A conductor must earth a circuit breaker's steel mechanism to its right side plate and carry 15 kA for 0.4 s, its half of an earth fault; 20,000 a year. Taking x from the breaker's middle and y rearward, all at one height, it lands on the mechanism plate's outer face at x 44, with an M6 thread at y 89, and on the side plate's outer face at x 177, with an M6 thread at y 117. On the way it passes between a motor's foot at y 113 and the case's ribs at y 121, and crosses the edge of the case's side wall, from about x 167 to 173, through a notch 21 mm high between y 104 and 108.

The fault sets the section. With 20 by 3 mm copper, 15 kA for 0.4 s is 158 A√s/mm², a rise of about 170 K. That is acceptable for bare metal that carries nothing in normal service.

The width also fits the 21 mm notch, and 3 mm leaves 2.5 mm on each side between the motor's foot and the ribs.

I crop and pierce the strap from strip, then bend it. From the mechanism plate it turns outward at y 117, runs straight to x 155, steps forward at 45° to y 105.5, crosses the wall in its notch and turns back along the side plate. Every bend has a 3 mm inside radius, one thickness, which soft copper takes without cracking.

Both ends lie flat on steel, with 6.6 mm holes that take up small errors between the two plates. Tin plating keeps those joints sound.

The model, in FreeCAD:

```python
"""Right earth strap."""

import math
import FreeCAD as App
import Part
from FreeCAD import Vector


def polar(centre, radius, angle):
    return centre[0] + radius * math.cos(math.radians(angle)), centre[1] + radius * math.sin(math.radians(angle))


def bearing(a, b):
    return math.degrees(math.atan2(b[1] - a[1], b[0] - a[0]))


PLATE_T = 4
CASE_Y = (104, 273)
CASE_HALF = 173
CHEEK_OUT = CASE_HALF + PLATE_T
STRAP_W = 20
STRAP_T = 3
STRAP_JOG = 155
STRAP_Y = 117
FRAME_BONDS = {-1: (70, 118), 1: (89, 106)}
STRAP_BONDS = {s: (STRAP_Y, z) for s, (_, z) in FRAME_BONDS.items()}
FRAME_IN = 40
FRAME_OUT = FRAME_IN + PLATE_T


def outline(*corners):
    """A closed outline through corners (u, v, radius)."""
    ends = []
    for k, (u, v, radius) in enumerate(corners):
        here = Vector(u, v, 0)
        if not radius:
            ends.append((here, None, here))
            continue
        before = Vector(*corners[k - 1][:2], 0)
        after = Vector(*corners[(k + 1) % len(corners)][:2], 0)
        a, b = (before - here).normalize(), (after - here).normalize()
        half = a.getAngle(b) / 2
        run = radius / math.tan(half)
        middle = here + (a + b).normalize() * (radius * (1 / math.sin(half) - 1))
        ends.append((here + a * run, middle, here + b * run))
    edges = []
    for (start, middle, end), (following, _, _) in zip(ends, ends[1:] + ends[:1]):
        if middle is not None:
            edges.append(Part.Arc(start, middle, end).toShape())
        if (following - end).Length > 1e-6:
            edges.append(Part.makeLine(end, following))
    return Part.Face(Part.Wire(edges))


def bent(thickness, radius, *path):
    """The section of a sheet bent along a centre line, with that inside radius."""
    left, right = [], []
    for k, point in enumerate(path):
        into = bearing(path[max(k - 1, 0)], path[max(k, 1)])
        turn = (bearing(point, path[k + 1]) - into + 180) % 360 - 180 if 0 < k < len(path) - 1 else 0
        reach = thickness / 2 / math.cos(math.radians(turn / 2))
        for side, edge in ((1, left), (-1, right)):
            edge.append((*polar(point, side * reach, into + turn / 2 + 90), turn and radius + thickness * (turn * side < 0)))
    return outline(*right, *reversed(left))


s = 1

inner, outer, notch, (y, z) = FRAME_OUT + STRAP_T / 2, CHEEK_OUT + STRAP_T / 2, CASE_Y[0] + STRAP_T / 2, FRAME_BONDS[s]
path = ((inner, y - 8), (inner, STRAP_Y), (STRAP_JOG, STRAP_Y), (STRAP_JOG + STRAP_Y - notch, notch), (outer, notch), (outer, STRAP_Y + 8))

section = bent(STRAP_T, STRAP_T, *[(s * u, v) for u, v in path])
section.translate(Vector(0, 0, z - STRAP_W / 2))
strap = section.extrude(Vector(0, 0, STRAP_W))
for x, at in ((inner, FRAME_BONDS[s]), (outer, STRAP_BONDS[s])):
    strap = strap.cut(Part.makeCylinder(6.6 / 2, 2 * STRAP_T, Vector(s * x - STRAP_T, *at), Vector(1, 0, 0)))

result = strap
Part.show(result)
```
